A 1.0 kg walking robot balances on this part, one under each ankle. A tread will cover its underside.

It fits below a flat ankle fork with four M2 threads at x ±4.5, y ±20 from the fork's middle. Screws enter from below. The ankle's roll axis lies above x = 0, and its pitch axis crosses 13.1 behind the fork's middle.

The robot's centre of mass is 170 mm up. Standing on one foot it should bear a lean of 15° forward, 9° back and 8° outward, measured from the ankle axes. Inboard, stay within 24 of the roll axis, because the other leg stands 48 away. The whole weight may rest on any edge.

Left and right feet are needed, 400 pieces a year in all. Tables indoors.

The leans set the outline. At 170 mm of height they need 46 mm ahead of the pitch axis, 27 mm behind it and 24 mm outboard. A plate of 89 x 40 mm gives 59, 30 and 25 mm. It is offset 5 mm outward from the fork, so it reaches only 15 mm inboard and leaves room for the other foot. The corners have a 10 mm radius.

A flat plate of 1.2 mm aluminium 5052, cut by laser, is enough. With the weight on the toe's edge, 26 mm ahead of the front screws, the section through their holes sees 9.8 x 26 / (35.6 x 1.2² / 6) = 30 MPa.

Having no bends or countersinks pays off: turned over, the same plate is the other foot, with its offset on the other side. The four 2.2 mm holes are plain clearance, and the screw heads stand below the plate, so the tread must leave room for them.

The model, in build123d:

```python
"""Foot plate. Drawn for the left foot; the right foot has it turned over."""

from build123d import *

T = 1.2
M2_CLEAR = 2.2
ROLL_FORK_HOLES = [(x, y) for x in (-4.5, 4.5) for y in (-20, 20)]
FOOT_L = 89
FOOT_W = 40
FOOT_R = 10
FOOT_OFFSET = (5, -1.5)  # the plate's middle from the fork's: outward, rearward; the heel bears a lean of 10 degrees


def holes(places, d):
    with Locations(*places):
        Circle(d / 2, mode=Mode.SUBTRACT)


FOOT_HOLES = [(x - FOOT_OFFSET[0], y - FOOT_OFFSET[1]) for x, y in ROLL_FORK_HOLES]

with BuildPart() as plate:
    with BuildSketch():
        RectangleRounded(FOOT_W, FOOT_L, FOOT_R)
        holes(FOOT_HOLES, M2_CLEAR)
    extrude(amount=T)

result = plate.part
```
